Needed 60 times a year, this member closes one end of a welded load deck that is 1,000 mm wide and used outdoors. At both corners it joins side members 40 mm wide and 20 mm high, flush above and below; a thin steel sheet is welded on top, and two lengthwise bearers meet its inner face, with 554 mm between them. A lashing strap that turns round the deck's end can pull it inward with 1.6 kN anywhere between the bearers.

The strap's pull is horizontal, so the section should be deep in that direction and low in height. Rectangular steel tube, 40 × 20 mm with a 1.5 mm wall, laid flat, does this and matches the side members. With the strap midway between the bearers, the moment is 1.6 kN × 554 / 4 = 222 N m. On a section modulus of about 1,630 mm³ that gives some 136 MPa, below S235's yield even without help from the sheet. Stood on edge, the same tube would see about 200 MPa.

The piece is sawn from stock, 1,000 mm along its outer side, with a 45° mitre at each end. Mitred corners close both tubes against rain without separate caps, and their outsides run through flush.

The part in build123d (millimetres):

```python
"""Deck end tube."""

from build123d import *

TUBE_W, TUBE_H, TUBE_T, TUBE_R = 40, 20, 1.5, 3
DECK_W = 1000
length = DECK_W
height = TUBE_H
mitred = True

with BuildPart() as tube:
    with BuildSketch(Plane.YZ):
        RectangleRounded(TUBE_W, height, TUBE_R)
        RectangleRounded(TUBE_W - 2 * TUBE_T, height - 2 * TUBE_T, TUBE_R - TUBE_T, mode=Mode.SUBTRACT)
    extrude(amount=length / 2, both=True)
    if mitred:
        for way in (1, -1):
            split(bisect_by=Plane((way * (length - TUBE_W) / 2, 0, 0), z_dir=(way, 1, 0)), keep=Keep.BOTTOM)

result = tube.part
```
